- Needed: covers for the open outer faces of a robot's two shoulder cheeks, twenty a year. They hide screws on one side and cables on the other.
- Datum: the shoulder axis, on the cheek's face; x forward, z up.
- Face: 125 mm from the arm's upright turning axis. Its outline wraps a 74 mm radius about (0, 0) and 30 mm radii about (±42, −136).
- Threads: M3, 7 mm deep, at (±53.6, 45), (±69, −68) and (±44.3, −161.9).
- On the cable side a screw head stands 3.2 mm out of the face at (−13, −88). On the other side eight M8 screw heads stand 5 mm out of it, on a circle of 72 mm diameter about the shoulder axis.
- The shoulder turns in a round opening of 171 mm radius in a deck, whose top lies at z = −92; a tub of the same radius hangs below. To leave a gap of 25 mm for fingers, the cover must stay within 146 mm of the upright axis.
- Trainees take it off often. It may be knocked by hand, and is seen from close by.

Both cheeks have the same symmetrical face, so one cover fits either side. It is printed in PA12 and painted: tough enough for knocks, and with no mould to pay for.

It follows the cheek's outline and rises to a crown 15 mm high, with walls of 2.5 mm, which thin to between 1 and 1.5 mm round the scallops and low on the rim. That leaves 12.5 mm inside at the middle, ample for the screw heads and loose cables.

A full crown would leave the permitted circle. At 140 mm from the upright axis only √(146² − 140²) = 41 mm to either side is free. So the crown is cut to a cylinder of 146 mm radius, and the inside follows it to keep the wall.

Six screws sit in scallops at the rim, on lugs 2 mm thick. M3 × 8 screws reach 6 mm into the casting, and an angled hex key gets at all of them, even the two that lie below the deck. The 3.6 mm holes allow for the spread of printed parts.

CAD program (build123d, mm):

```python
"""Swing cover: x forward, z up. The origin is where the shoulder axis meets the upright axis, so the cheek's face lies at y = 125."""

import math
from build123d import *

FORE = (1, 0, 0)
LEFT = (0, 1, 0)
RIGHT = (0, -1, 0)
CUT = Mode.SUBTRACT


def facing(at, way, across=None):
    """A place whose z points along way."""
    return Location(Plane(at, x_dir=across or (LEFT if abs(way[0]) > 0.9 else FORE), z_dir=way))


def on_side(points, y, way=None):
    return [facing((x, y, z), way or (LEFT if y > 0 else RIGHT)) for x, z in points]


def lifted(places, z):
    return [p * Pos(0, 0, z) for p in places]


def boss(d, z0, z1, *places, mode=Mode.ADD):
    with Locations(*lifted(places or [Location()], (z0 + z1) / 2)):
        Cylinder(d / 2, abs(z1 - z0), mode=mode)


def bore(d, z0, z1, *places):
    boss(d, z0, z1, *places, mode=CUT)


def side(y):
    """The plane of a side view: its x and y are the link's x and z."""
    return Plane.XZ.offset(-y)


def outline(circles, plane=Plane.XY, grow=0):
    """Arcs and tangents round circles (u, v, radius) that are listed anticlockwise."""
    def rim(c, a):
        return plane.from_local_coords((c[0] + (c[2] + grow) * math.cos(a), c[1] + (c[2] + grow) * math.sin(a)))

    pairs = list(zip(circles, [*circles[1:], circles[0]]))
    normals = [math.atan2(b[1] - a[1], b[0] - a[0]) - math.acos((a[2] - b[2]) / math.dist(a[:2], b[:2])) for a, b in pairs]
    edges = []
    for k, (a, b) in enumerate(pairs):
        start, end = normals[k - 1], normals[k]
        edges.append(Edge.make_three_point_arc(rim(a, start), rim(a, start + (end - start) % math.tau / 2), rim(a, end)))
        edges.append(Edge.make_line(rim(a, end), rim(b, end)))
    return Face(Wire(edges))


def prism(circles, y0, y1, grow=0, mode=Mode.ADD):
    extrude(outline(circles, side(y0), grow), y1 - y0, dir=LEFT, mode=mode)


def radial(centre, radius, angle):
    return centre[0] + radius * math.cos(math.radians(angle)), centre[1] + radius * math.sin(math.radians(angle))


SWING_SWEEP = 292
RIM = 8
COVER_WALL = 2.5
PLATE_T = 3
CHEEK = [(0, 0, 74), (-42, -136, 30), (42, -136, 30)]
CHEEK_OUT = 125
CHEEK_COVER = 15
CHEEK_LUG = 2
CHEEK_SCREWS = [(CHEEK[0], 40), (CHEEK[0], 140), ((21, -68, 52), 0), ((-21, -68, 52), 180), (CHEEK[1], 265), (CHEEK[2], 275)]


def rim_points(screws):
    return [radial(circle, circle[2] - RIM / 2, angle) for circle, angle in screws]


circles = CHEEK
screws = CHEEK_SCREWS
y = CHEEK_OUT
height = CHEEK_COVER
edge = 12
lug = CHEEK_LUG
sweep = SWING_SWEEP

out, crown = math.copysign(1, y), ((0, 0), (0.4, 0.12), (0.78, 0.5), (1, 1))
with BuildPart() as room:
    loft([outline(circles, side(y + out * (height - COVER_WALL) * t), -COVER_WALL - edge * g) for t, g in crown])
    prism(circles, *sorted((y, y + out * (PLATE_T + 0.5))), -2)  # widens the lowest 3.5 mm of the room, to 2 mm from the outline
    bore(9.4, 0, height, *on_side(rim_points(screws), y))
    if sweep:
        boss(sweep - 2 * COVER_WALL, -sweep, sweep, mode=Mode.INTERSECT)
with BuildPart() as cover:
    loft([outline(circles, side(y + out * height * t), -edge * g) for t, g in crown])
    if sweep:
        boss(sweep, -sweep, sweep, mode=Mode.INTERSECT)
    add(room.part, mode=CUT)
    bore(3.6, 0, height, *on_side(rim_points(screws), y))  # ISO 273 coarse
    with BuildSketch(side(y + out * lug)):
        for point, (_, angle) in zip(rim_points(screws), screws):
            with Locations(radial(point, 5, angle)):
                SlotCenterToCenter(10, 6.5, rotation=angle)
    extrude(amount=height, dir=(0, out, 0), mode=CUT)

result = cover.part
```
